The return spring of a drum pedal acts on the axle through this arm. 6,000 a year.

It clamps on a round steel sleeve, 20 mm in diameter with a 16 mm long seat, and the player sets its angle without steps, using an M6 × 16 key bolt with a 10 mm collar.

The spring hangs from a link on a 4 h6 × 16 pin, 18 mm from the axle's centre and straight below it at rest. The link's blade is 5.6 mm thick, reaches 4.4 mm above the pin and turns on it in a bush. The link widens to 16 mm from 11.5 mm below the pin. As the axle turns, the link folds up beside the arm on the drum's side, by as much as 115 degrees.

The spring pulls up to 110 N, so the clamp must hold 2 N m. It should also look right beside grey painted castings.

Holding 2 N m on a 10 mm radius takes 200 N of friction, which a slit ring with one bolt can give. So the crank is a ring with a reamed 20 mm bore and a 2 mm slit on top, closed by the M6 key bolt in two ears. It is 16 mm wide, like its seat, and die-cast in A380 and painted.

Below, a fork takes the link. The slot is 6.4 mm wide at the pin for the 5.6 mm blade, and its roof lies 12 mm from the axle's centre, 1.6 mm clear of the blade's end. The pin holes are reamed to 3.97 mm, so the dowel is pressed in and the link turns on it.

The fork ends 9 mm below the pin, short of the link's wide part. Its flank is slim on the drum's side, where the link folds up; the extra metal sits on the other side.

CAD program (CadQuery, mm):

```python
"""Crank."""

import math
import cadquery as cq

DRAFT = 1.5
SLEEVE_D, SLIT = 20, 2
RING_R = 14
CRANK_W = 16
CRANK_R = 18
CRANK_BOLT = 15.5
CRANK_EAR = 8
FORK = 6
CRANK_RING = 13
CRANK_TIP = 9
FORK_ROOF = 12


def outline(points):
    """A polygon; a third number rounds that corner."""
    corners = [p[:2] for p in points]
    shape = cq.Sketch().polygon(corners + corners[:1])
    for x, y, *radius in points:
        if radius:
            corner = cq.selectors.NearestToPointSelector((x, y, 0))
            shape = shape.reset().vertices(corner).fillet(radius[0])
    return shape.reset()


def core(at, along, d, depth, draft=DRAFT):
    """The tapered pin that leaves a hole in a casting or moulding."""
    tip = d / 2 - depth * math.tan(math.radians(draft))
    return cq.Solid.makeCone(d / 2, tip, depth, cq.Vector(*at), cq.Vector(*along))


def slit_ring(side, width):
    """A clamp's casting: its side, cored for the sleeve and slit upward."""
    side = (
        side.circle(SLEEVE_D / 2 - 1, mode="s")
        .push([(0, SLEEVE_D)])
        .rect(SLIT, 2 * SLEEVE_D, mode="s")
        .reset()
        .clean()
    )
    middle = side.faces().val().outerWire()
    end = middle.offset2D(-width / 2 * math.tan(math.radians(DRAFT)), "intersection")[0]
    place = cq.Location(cq.Plane.named("YZ"))
    halves = [
        cq.Solid.makeLoft([middle, end.moved(cq.Location((0, 0, z)))]).moved(place)
        for z in (width / 2, -width / 2)
    ]
    return cq.Workplane(obj=halves[0]).union(cq.Workplane(obj=halves[1]))


def crank_fork():
    low, roof = -CRANK_R - CRANK_TIP - 2, -1.5
    side = outline([
        (FORK / 2 + 0.6, low),
        (FORK / 2 - 0.4, roof, 2.4),
        (-FORK / 2 + 0.4, roof, 2.4),
        (-FORK / 2 - 0.6, low),
    ])
    return (
        cq.Workplane("XZ")
        .placeSketch(side)
        .extrude(RING_R + 2, both=True)
        .cut(cq.Workplane("YZ").circle(FORK_ROOF).extrude(CRANK_W / 2, both=True))
    )


def on_rim(edge):
    """Whether an edge of an end face lies on the outside, not on the bore or the slit."""
    p = edge.positionAt(0.5)
    return (math.hypot(p.y, p.z) > 12 and abs(p.y) > SLIT) or p.z < -CRANK_R


def crank_casting():
    low, top = -CRANK_R - CRANK_TIP, CRANK_BOLT + 7.5
    # slim on the drum's side, where the link swings up
    side = outline([
        (5, low, 5),
        (7, -9),
        (CRANK_EAR + 1, 8),
        (CRANK_EAR + 1, top, 3),
        (-11, top, 3),
        (-RING_R - 1.5, -1, 25),
        (-4.5, low, 5),
    ]).circle(CRANK_RING).clean()
    crank_core = core((0, -RING_R, CRANK_BOLT), (0, 1, 0), 11.2, RING_R - CRANK_EAR, 2)
    return (
        slit_ring(side, CRANK_W)
        .faces("|X")
        .edges()
        .filter(on_rim)
        .fillet(1.2)
        .cut(crank_fork())
        .cut(cq.Workplane(obj=crank_core))
    )


# sleeve bore and link pin, right through
bores = (
    cq.Workplane("YZ")
    .circle(SLEEVE_D / 2)
    .extrude(CRANK_W, both=True)
)
pin = (
    cq.Workplane("YZ", origin=(0, 0, -CRANK_R))
    .circle(3.97 / 2)
    .extrude(CRANK_W, both=True)
)

# pinch bolt: clearance up to the slit, thread beyond it
bolt_seat = cq.Workplane("XZ", origin=(0, -CRANK_EAR, CRANK_BOLT))
clearance = bolt_seat.circle(6.4 / 2).extrude(-CRANK_EAR)
thread = bolt_seat.circle(6 / 2).extrude(-(2 * CRANK_EAR + 3))

result = crank_casting().cut(bores).cut(pin).cut(clearance).cut(thread)
```
